Please design the right-hand side cover of a small outdoor sweeping robot. It hides wheel and frame and keeps hands out. Lengths run forward from the deck's rear edge, heights up from the floor.

- The cover hangs inside the deck's rim, whose inner face is 402 mm from the machine's centre. The deck is 1,200 mm long, and its rim reaches from 360 down to 303 mm. Five M5 screws come through the rim at 60, 330, 600, 870 and 1,140 mm, 320 mm up.
- Three posts, tapped M5, end 400.5 mm from the centre at (180, 198), (512, 283) and (835, 80).
- The frame plate, 257 to 261 mm from the centre, has a rear edge that slopes from (12, 300) to (90, 178). Close the space behind it; the bin's back reaches out to 255 mm.
- The wheel nut at (380, 150) must be reachable with the cover on.
- An M18 sensor sits at (990, 255).
- A side brush needs everything below a line from (850, 50) to (1,190, 290).

Rain, grit and the odd kick. Sixty a year.

A kick and stone chips ask for steel, and 60 covers a year don't pay for a pressing tool. The cover is laser cut from 1.5 mm DC01, folded once and powder coated. The cut edges of the outline, notch and fold included, get a 0.3 mm chamfer on both faces before coating, since a hand meets them at the notch and powder thins on a sharp edge, where rust then starts. The holes for the clinch nuts get none, since the nuts grip by the metal at the hole's edge. The other holes need none, as posts, screw heads and the sensor cover their edges.

The rear edge runs parallel to the frame plate's slope. A 144 mm fold along it reaches in to 258 mm from the centre. It passes about 5 mm behind the plate and ends 3 mm outside the bin's back, so the space is closed without a second part. The fold also stiffens the free rear edge.

The lower edge is 55 mm above the floor as far as 830 mm, then climbs to 303 mm at the front, above the side brush. A notch 150 mm wide and up to 190 mm high leaves room for a socket on the wheel nut.

The top row has 6.4 mm holes for M5 clinch nuts, since the screws come from outside the rim. The three posts are tapped themselves, so there 5.5 mm clearance holes do.

The part in FreeCAD (millimetres):

```python
"""Right cover. Hangs inside the deck's rim; its sloping rear edge is folded in toward the bin.
x runs forward from the deck's rear edge and y up from the floor; z = 0 is the outer face, 402 mm from the machine's centre."""

import math

import FreeCAD as App
import Part
from FreeCAD import Vector

DECK_L = 1200
DECK_Z = 360
DECK_RIM = 57
EDGE_BREAK = 0.3  # chamfer on the outline's cut edges, made before coating
STEM_HOLE = 18.5
COVER_T, COVER_LOW, COVER_TOP, COVER_FOLD = 1.5, 55, 340, 144
COVER_REAR, COVER_FRONT = 165, 830  # ends of the lower edge
COVER_SCREWS, COVER_SCREW_Z = (60, 330, 600, 870, 1140), 320
NOTCH_W, NOTCH_Z = 150, 190
SIDE_SONAR = (990, 255)
STAYS = ((180, 198), (512, 283), (835, 80))
AXLE_Y = 380
CLEAR = {3: 3.4, 4: 4.5, 5: 5.5, 6: 6.6, 8: 9, 10: 11}
CLINCH_HOLE = {5: 6.4, 6: 8.7}
DOWN = Vector(0, 0, -1)


def holes(d, spots, low, high):
    return [Part.makeCylinder(d / 2, high - low, Vector(x, y, low)) for x, y in spots]


def flange(a, b, out, fold, height, t, r):
    """Folds a flange on the sheet's edge from a to b, which lie on its outer face where the bend begins."""
    def at(x, y):
        return a + out * x + fold * y

    s = math.sin(math.radians(45))
    outer = r + t
    section = Part.Wire([
        Part.LineSegment(at(-1, 0), at(0, 0)).toShape(),
        Part.Arc(at(0, 0), at(outer * s, outer - outer * s), at(outer, outer)).toShape(),
        Part.LineSegment(at(outer, outer), at(outer, height)).toShape(),
        Part.LineSegment(at(outer, height), at(r, height)).toShape(),
        Part.LineSegment(at(r, height), at(r, outer)).toShape(),
        Part.Arc(at(r, outer), at(r * s, outer - r * s), at(0, t)).toShape(),
        Part.LineSegment(at(0, t), at(-1, t)).toShape(),
        Part.LineSegment(at(-1, t), at(-1, 0)).toShape(),
    ])
    return Part.Face(section).extrude(b - a)


rim = DECK_Z - DECK_RIM
top, low = Vector(8, rim - 3, 0), Vector(COVER_REAR, COVER_LOW, 0)
down = (low - top).normalize()

fold = flange(top + down * 2, low - down * 2, Vector(down.y, -down.x, 0), DOWN, COVER_FOLD, COVER_T, COVER_T)
# along its ends and its free edge; the short ones run across the sheet's thickness
rims = [e for e in fold.Edges if e.Length > 2 * COVER_T and e.CenterOfMass.z < -COVER_FOLD / 4]
fold = fold.makeChamfer(EDGE_BREAK, rims)

points = [
    top,
    low,
    Vector(COVER_FRONT, COVER_LOW, 0),
    Vector(DECK_L - 12, rim, 0),
    Vector(DECK_L - 12, COVER_TOP, 0),
    Vector(12, COVER_TOP, 0),
]
cover = Part.Face(Part.makePolygon(points + [top])).extrude(DOWN * COVER_T)

notch = Part.makeBox(NOTCH_W, NOTCH_Z, COVER_T, Vector(AXLE_Y - NOTCH_W / 2, 0, -COVER_T))
notch = notch.makeFillet(25, [e for e in notch.Edges if abs(e.CenterOfMass.z + COVER_T / 2) < 0.01])
cover = cover.cut(notch).removeSplitter()

# every edge of the outer and inner faces
cover = cover.Solids[0]
cover = cover.makeChamfer(EDGE_BREAK, [e for e in cover.Edges if abs(e.CenterOfMass.z + COVER_T / 2) > 0.01])

cover = cover.fuse(fold).removeSplitter()  # overlaps the sheet by 1 mm, and so fills the chamfer where the bend begins
cover = cover.cut(
    holes(CLINCH_HOLE[5], [(x, COVER_SCREW_Z) for x in COVER_SCREWS], -COVER_T, 0)
    + holes(STEM_HOLE, [SIDE_SONAR], -COVER_T, 0)
    + holes(CLEAR[5], STAYS, -COVER_T, 0)
)

result = cover.removeSplitter()
Part.show(result)
```
